We need the upright that ties the floor plate to the top plate ahead of the rear axle of a 3 kg model racing car. Measure from the top of the floor, on the car's centreline. The top plate's underside is 42 mm up. Both plates are 3 mm thick and can be drilled to suit, but nothing may stand out below the floor.

The upright also carries the front pivot of each rear lower arm: a ball stud with an M3 x 5 thread, its ball centre 23.5 mm out and 29 mm up, 4 mm above its seat. Allow 80 N horizontally at either ball.

A 5 mm drive shaft turns on the centreline, 32 mm up, and must pass through. On each side a shock absorber 19 mm in diameter runs lengthwise past the upright, its axis 34.5 mm out and 12 mm up. Dry, dusty use; 800 a year.

One flat plate can do all three jobs, so I mill it from 7075 aluminium, 6 mm thick, in three set-ups, and anodise it. It is 42 mm high and 30 mm wide, with an ear on each side that puts the ball's seat 25 mm up.

The ear's underside slopes up to 20 mm at its tip, which leaves 1.5 mm to the 19 mm shock. At its root the ear is 10 mm deep. 80 N fore and aft at 8.5 mm gives 680 / (10 x 6² / 6) = 11 MPa in bending. The stud's hole is tapped right through the ear.

A 14 x 33 mm window passes the shaft and saves weight. It leaves 8 mm side walls, and the M3 holes for the plates run into their ends, 11 mm off centre. They are tapped 6 mm deep; an M3 x 8 screw through a 3 mm plate uses 5 mm of that. Countersunk screws keep the floor flush.

The part in CadQuery (millimetres):

```python
"""Rear bulkhead. z is up from the road, so the top of the floor is at z = 10."""

import cadquery as cq

FLOOR_Z = 10
NOSE_Z = 52
BULKHEAD_T = 6
REAR_FEET = (-11, 11)
POST_X = 23.5
EAR_Z = 35
PITCH = {3: 0.5}


def tapped(at, up, depth, m=3):
    """The cutter for a tapped hole: thread, tap drill and drill point."""
    r = (m - PITCH[m]) / 2
    drill_depth = depth + 2 * PITCH[m]
    cutter = (
        cq.Workplane("XZ")
        .polyline([
            (0, -0.3),
            (m / 2, -0.3),
            (m / 2, depth),
            (r, depth),
            (r, drill_depth),
            (0, drill_depth + 0.6 * r),
        ])
        .close()
        .revolve(360, (0, 0), (0, 1))
    )
    if not up:
        cutter = cutter.rotate((0, 0, 0), (1, 0, 0), 180)
    return cutter.translate(at)


def both(half):
    return half + [(-x, y) for x, y in half[::-1]]


REAR_BULKHEAD_HOLES = [
    *(tapped((x, 0, z), up, 6) for x in REAR_FEET for z, up in ((FLOOR_Z, True), (NOSE_Z, False))),
    *(tapped((s * POST_X, 0, EAR_Z), False, 8) for s in (1, -1)),
]

# A plate that stands across the car
bulkhead = (
    cq.Workplane("XZ")
    .polyline(both([
        (15, FLOOR_Z),
        (15, 25),
        (POST_X + 3.5, 30),
        (POST_X + 3.5, EAR_Z),
        (15, EAR_Z),
        (15, NOSE_Z),
    ]))
    .close()
    .extrude(BULKHEAD_T / 2, both=True)
    .edges("|Y")
    .filter(lambda e: abs(e.Center().x) < 16 and FLOOR_Z + 1 < e.Center().z < NOSE_Z - 1)
    .fillet(3.3)
)

window = (
    cq.Workplane("XY")
    .box(14, BULKHEAD_T + 2, 33)
    .edges("|Y")
    .fillet(4)
    .translate((0, 0, (FLOOR_Z + NOSE_Z) / 2))
)
bulkhead = bulkhead.cut(window)

for hole in REAR_BULKHEAD_HOLES:
    bulkhead = bulkhead.cut(hole)

result = bulkhead
```
